Where two links of a robot arm meet, this part closes the gap and holds the shaft seal that keeps dust out of the drive. Heights count from the turning link's face. The fixed housing has a Ø190.5 bore, and its front face lies 4 mm below zero and is Ø206 outside. A steel rotor of Ø150 turns in the middle. The seal is 150 x 166 x 5 mm and has to be kept from moving outward. Nothing may touch the turning link. The part stays in view, carries no load but the seal's, and must come out undamaged when the drive is changed. There are two in each arm, so 100 a year.

A ring with one flange does it, turned from 6061 tube.

The flange is 3 mm thick and Ø206, flush with the housing. It fills the 4 mm seam but for 1 mm of running gap. Behind it a spigot 6 mm long is turned 0.09 mm over the Ø190.5 bore, so the ring holds by its press fit and no screw heads show.

The seal sits in a Ø166 bore, open to the rear. In front of it a lip 2 mm thick closes in to Ø152, which stops the seal and clears the rotor by 1 mm all round.

A pressed ring that is flush outside offers nothing to pull on. Three M3 threads go through the flange outside the spigot; screws in them push on the housing's face and lift the ring off evenly.

The model, in FreeCAD:

```python
"""Seam ring 45."""

import math
import FreeCAD as App
import Part
from FreeCAD import Vector

LEAD = 0.5  # lead-in chamfer
DOWN = Vector(0, 0, -1)


def polar(radius, angle, z=0):
    return Vector(radius * math.cos(math.radians(angle)), radius * math.sin(math.radians(angle)), z)


def bolt_circle(diameter, count, z, start=0):
    return [polar(diameter / 2, start + 360 * k / count, z) for k in range(count)]


SEAM = 4  # output face to the housing's front; the seam ring fills all but RUN_GAP
RUN_GAP = 1
SEAM_PRESS = 0.09
JACK_THREAD, JACK_INSET = 3, 3  # three threads, outside the spigot, lift each seam ring off

reducer_d = 190
sensor_d = 150
seal_d = 166
seam_d = 206
housing_bore = reducer_d + 0.5


def seam_ring_section():
    lip, spigot, z_seal = sensor_d / 2 + 1, (housing_bore + SEAM_PRESS) / 2, -SEAM + 1
    points = [
        (lip, -RUN_GAP),
        (seam_d / 2 - LEAD, -RUN_GAP),
        (seam_d / 2, -RUN_GAP - LEAD),
        (seam_d / 2, -SEAM),
        (spigot, -SEAM),
        (spigot, -SEAM - 6 + LEAD),
        (spigot - LEAD, -SEAM - 6),
        (seal_d / 2 + LEAD, -SEAM - 6),
        (seal_d / 2, -SEAM - 6 + LEAD),
        (seal_d / 2, z_seal),
        (lip, z_seal),
    ]
    return Part.Face(Part.makePolygon([Vector(r, 0, z) for r, z in points + points[:1]]))


def seam_ring_holes():
    return [Part.makeCylinder(JACK_THREAD / 2, SEAM - RUN_GAP + 2, at, DOWN)
            for at in bolt_circle(housing_bore + 2 * JACK_INSET, 3, -RUN_GAP + 1)]


def make_seam_ring():
    """The bright ring at each seam; it carries the output's lip seal."""
    seam = seam_ring_section().revolve(Vector(0, 0, 0), Vector(0, 0, 1), 360)
    return seam.cut(seam_ring_holes())


result = make_seam_ring()
Part.show(result)
```
